- Job: hold the foot of a hardened gear pin, 1.23 mm across, in a plate of glass-filled nylon.
- Load: 93 N sideways at stall, in a warm, greased gearbox.
- Plate: 1.2 thick. The pin enters from the top and ends flush with the underside.
- Above: a gear turns on the same pin. Its underside is 0.10 above the plate, and it needs a running face that is not nylon.
- Room: a bearing pocket in the plate's underside comes within 1.59 of the pin's axis, and some nylon must remain between.
- Quantity: 50,000 a year.

Pressed straight into the plate, the pin would load the nylon with 93 / (1.23 x 1.2) = 63 MPa. A sleeve 2.4 across, gripping over 0.98, brings this to 40 MPa and still leaves 0.39 of nylon beside the bearing pocket.

Free-cutting brass turns quickly from bar and runs well against a greased steel gear.

- A flange, 3 across and 0.2 thick, sets the depth. Sunk 0.12 into the plate, it stands 0.08 proud and gives the gear its running face, with 0.02 of play.
- The whole bush is 1.28 long, so its lower end is flush with the plate.
- The bore is 1.25, which lets the pin slide in. A countersink to 1.35 guides it. Retaining compound takes up the 0.02 of play and holds the pin.
- A 0.1 chamfer at the lower end leads the bush into the nylon.

CAD program (build123d, mm):

```python
"""Deck bush, drawn upside down: z = 0 is the flange's running face, where the pin enters."""

from build123d import *

TIP_CHAMFER = 0.1
MID_BORE = 1.25
DECK_BUSH_D, DECK_BUSH_L, DECK_BUSH_MOUTH = 2.4, 1.28, 1.35  # the bush spreads the pin's 93 N at stall over the nylon
FLANGE_D, FLANGE_T = 3, 0.2  # the deck bush seats on a flange, and the first gear runs on it
UP = (Align.CENTER, Align.CENTER, Align.MIN)
d = DECK_BUSH_D
length = DECK_BUSH_L
mouth_d = DECK_BUSH_MOUTH
flanged = True

with BuildPart() as sleeve:
    Cylinder(d / 2, length, align=UP)
    chamfer(sleeve.edges().group_by(Axis.Z)[-1], TIP_CHAMFER)
    if flanged:
        Cylinder(FLANGE_D / 2, FLANGE_T, align=UP)
    with Locations(Rot(180, 0, 0)):
        CounterSinkHole(MID_BORE / 2, mouth_d / 2, length, 60)

result = sleeve.part
```
